We need the part that hangs a travel gearbox under the carriage of a robot track; 60 a year. Take the gearbox's axis as datum; it lies level, across the track.

The gearbox has an 80 mm spigot, 5 mm long, a 115 mm body and four M10 threads on a 100 mm circle, at 45°. Its pinion sits on the far side of your part, with its middle 53 mm from the gearbox face. It meshes with a rack 30 mm below the axis.

Above is the carriage's flat underside. With a nominal shim, your top face belongs 64.2 mm above the axis. Three vertical 11 mm holes come down there, 50 mm apart along the track with the middle one over the axis, 10 mm from the gearbox face.

The rack pushes with up to 5,000 N along the track and 1,820 N upward. The height of the axis sets the tooth mesh. Expect dust and grease.

The part must hold one distance, from gearbox axis to carriage, and carry 5,000 N at 94 mm below the joint, which is 470 Nm. A flat plate does both. I cut it by laser from 20 mm S235. The pinion also runs 43 mm from the plate's middle, so the push twists the plate with 215 Nm and the lift bends it with 78 Nm. In a section of 150 by 20 mm that makes about 12 and 8 MPa, which is little for S235.

The thickness lets M10 threads stand in the top edge with 5 mm of steel on either side. The plate is 150 mm long, so the outer screws have 25 mm to each end, and it reaches 62 mm below the axis to back the whole gearbox face.

A laser edge is too rough to set a mesh. The 80 mm register is bored first, and the top edge is then milled from it to 64.2 mm. The shim takes up what remains.

Four 11 mm holes pass the gearbox screws from the pinion's side. The edge threads are 18 mm deep; the middle drilling ends only 0.15 mm short of the bore, and may break into it. That does no harm, as the spigot ends 5 mm in and the drilling lies deeper; just clear the burr. Tumbling breaks the edges before painting. The bore's 0.5 mm lead-in is on the gearbox's side, where the spigot enters; on the pinion's side it would guide nothing.

The model, in OpenSCAD:

```openscad
// Drive plate. The origin lies on the gearbox's axis, in the gearbox face; y is up, and z points toward the gearbox.

$fn = 96;
eps = 0.01;

EDGE_BREAK = 0.5;
PITCH_M10 = 1.5;
CLEAR_M10 = 11;
TUBE_H = 150;
TUBE_Z = 35;
SEAT_H = 16;
RAIL_Z = TUBE_Z + TUBE_H + SEAT_H;
BLOCK_H = 48;
RACK_MODULE = 3;
RACK_W = 29;
RACK_Z = 125;
PINION_TEETH = 20;
DRIVE_PLATE = [150, 20];
DRIVE_Z = RACK_Z + RACK_W - RACK_MODULE + PINION_TEETH * RACK_MODULE / 2;
GEARBOX_SPIGOT = 80;
GEARBOX_PCD = 100;
// milled seats, and the shim that sets the pinion into the rack
BLOCK_SINK = 3;
SPOT_FACE = 1;
MESH_SHIM = 1.8;
CARRIAGE_Z = RAIL_Z + BLOCK_H - BLOCK_SINK;

DRIVE_SCREWS = [-50, 0, 50];
DRIVE_PLATE_BOTTOM = -62;
DRIVE_PLATE_TOP = CARRIAGE_Z + SPOT_FACE - MESH_SHIM - DRIVE_Z;

// A blind thread with its drilled hole, going down from z = 0.
module tapped_hole(d, pitch, depth) {
    pilot_r = (d - pitch) / 2;
    pilot_depth = depth + 3 * pitch;
    rotate_extrude()
        polygon([
            [0, eps],
            [d / 2, eps],
            [d / 2, -depth],
            [pilot_r, -depth],
            [pilot_r, -pilot_depth],
            [0, -pilot_depth - pilot_r * tan(20)]
        ]);
}

// A through bore with its edge broken at z = 0.
module seat(d, depth) {
    rotate_extrude($fn = 192)
        polygon([
            [0, eps],
            [d / 2 + EDGE_BREAK + eps, eps],
            [d / 2, -EDGE_BREAK],
            [d / 2, -depth - eps],
            [0, -depth - eps]
        ]);
}

difference() {
    translate([-DRIVE_PLATE[0] / 2, DRIVE_PLATE_BOTTOM, -DRIVE_PLATE[1]])
        cube([DRIVE_PLATE[0], DRIVE_PLATE_TOP - DRIVE_PLATE_BOTTOM, DRIVE_PLATE[1]]);

    for (angle = [45 : 90 : 315])
        rotate([0, 0, angle])
            translate([GEARBOX_PCD / 2, 0, -DRIVE_PLATE[1] - eps])
                cylinder(d = CLEAR_M10, h = DRIVE_PLATE[1] + 2 * eps);

    // the spigot enters at z = 0
    seat(GEARBOX_SPIGOT, DRIVE_PLATE[1]);

    for (x = DRIVE_SCREWS)
        translate([x, DRIVE_PLATE_TOP, -DRIVE_PLATE[1] / 2])
            rotate([-90, 0, 0])
                tapped_hole(10, PITCH_M10, 18);
}
```
